In a cleaning robot a small worm gearmotor winds up the washing roller by a crank and a rope. Something has to hold that gearmotor above a plastic roof. Datum: the output shaft's axis, at the gearbox's mounting face.

- The gearbox has M3 threads at 6 ahead and 27 behind the shaft, each 9 above and 9 below it. It reaches 16 below the shaft and 21 inboard.
- The shaft is 6 mm and points outboard. The crank starts 8 from the face; the rope hangs 7 from it.
- The roof's top is 22 below the shaft and 3 thick. It has 3.4 mm holes at 24 behind and 4 ahead, 14 inboard; screws come from below only.
- The rope pulls straight down with up to 48 N, when the motor stalls with the crank 30 degrees off level.
- Damp air, 2,000 a year.

The load is small and the faces stand at right angles, so one fold in 2 mm sheet does the job. Stainless 304 needs no coating in the damp.

The upright leg, 45 mm long, lies against the gearbox. It has a 9 mm hole for the shaft and four of 3.4 mm for the screws. At 2 mm thick it leaves room for the screw heads behind the crank.

The foot turns inboard under the gearbox, where there are 6 mm of height. No one can hold a nut in there, so it carries two M3 clinch nuts in 4.2 mm holes, and the screws come up through the roof. The nuts are of hardened stainless steel, as ordinary ones are too soft to bite into 304.

The rope hangs about 9 mm outside the flat of the foot: 48 x 9 = 430 N mm. The screws sit 12 mm inside that edge and share 36 N. In the upright leg, 48 N at 6 mm gives some 10 MPa at the fold.

The part in FreeCAD (millimetres):

```python
"""Lift bracket. From the datum, x runs ahead, y up and z inboard."""

import math

import FreeCAD as App
import Part
from FreeCAD import Vector

THICK = 3
TUNNEL_Z = 93
BRACKET_T = 2
LIFT_AXIS = (-85, 118)
LIFT_MOTOR_SCREWS = [(a, b) for a in (6, -27) for b in (-9, 9)]
LIFT_RUN, LIFT_FLANGE, LIFT_FEET, LIFT_FOOT_Z, SMALL_CLINCH_HOLE = (-33, 12), 22, [(-24, 14), (4, 14)], TUNNEL_Z + THICK, 4.2


def bent(low, t, r):
    """The section of the sheet, from the flange round the bend into the upright leg; r is the inner bend radius."""
    def at(y, z):
        return Vector(LIFT_RUN[0], y, z)

    y, z = low + t + r, r  # centre of the bend
    inner, outer = r * math.sqrt(0.5), (r + t) * math.sqrt(0.5)
    end = low + 2 * t + 0.5
    return Part.Face(Part.Wire([
        Part.LineSegment(at(low, LIFT_FLANGE), at(low, z)).toShape(),
        Part.Arc(at(low, z), at(y - outer, z - outer), at(y, -t)).toShape(),
        Part.LineSegment(at(y, -t), at(end, -t)).toShape(),
        Part.LineSegment(at(end, -t), at(end, 0)).toShape(),
        Part.LineSegment(at(end, 0), at(y, 0)).toShape(),
        Part.Arc(at(y, 0), at(y - inner, z - inner), at(low + t, z)).toShape(),
        Part.LineSegment(at(low + t, z), at(low + t, LIFT_FLANGE)).toShape(),
        Part.LineSegment(at(low + t, LIFT_FLANGE), at(low, LIFT_FLANGE)).toShape(),
    ]))


def lift_web():
    """The bracket's upright leg, about the gearmotor's shaft."""
    low = LIFT_FOOT_Z - LIFT_AXIS[1] + 2 * BRACKET_T
    web = Part.makeBox(LIFT_RUN[1] - LIFT_RUN[0], 15 - low, BRACKET_T, Vector(LIFT_RUN[0], low, -BRACKET_T))
    corners = [e for e in web.Edges if e.CenterOfMass.y > 14.9 and abs(e.Length - BRACKET_T) < 0.01]
    web = web.makeFillet(3, corners)
    holes = [Part.makeCylinder(9 / 2, BRACKET_T, Vector(0, 0, -BRACKET_T))]
    holes += [Part.makeCylinder(3.4 / 2, BRACKET_T, Vector(x, y, -BRACKET_T)) for x, y in LIFT_MOTOR_SCREWS]
    return web.cut(holes)


low = LIFT_FOOT_Z - LIFT_AXIS[1]
bracket = bent(low, BRACKET_T, BRACKET_T).extrude(Vector(LIFT_RUN[1] - LIFT_RUN[0], 0, 0))
bracket = bracket.fuse(lift_web()).removeSplitter()
bracket = bracket.cut([Part.makeCylinder(SMALL_CLINCH_HOLE / 2, BRACKET_T, Vector(x, low, z), Vector(0, 1, 0)) for x, z in LIFT_FEET])  # clinch nuts M3

result = bracket
Part.show(result)
```
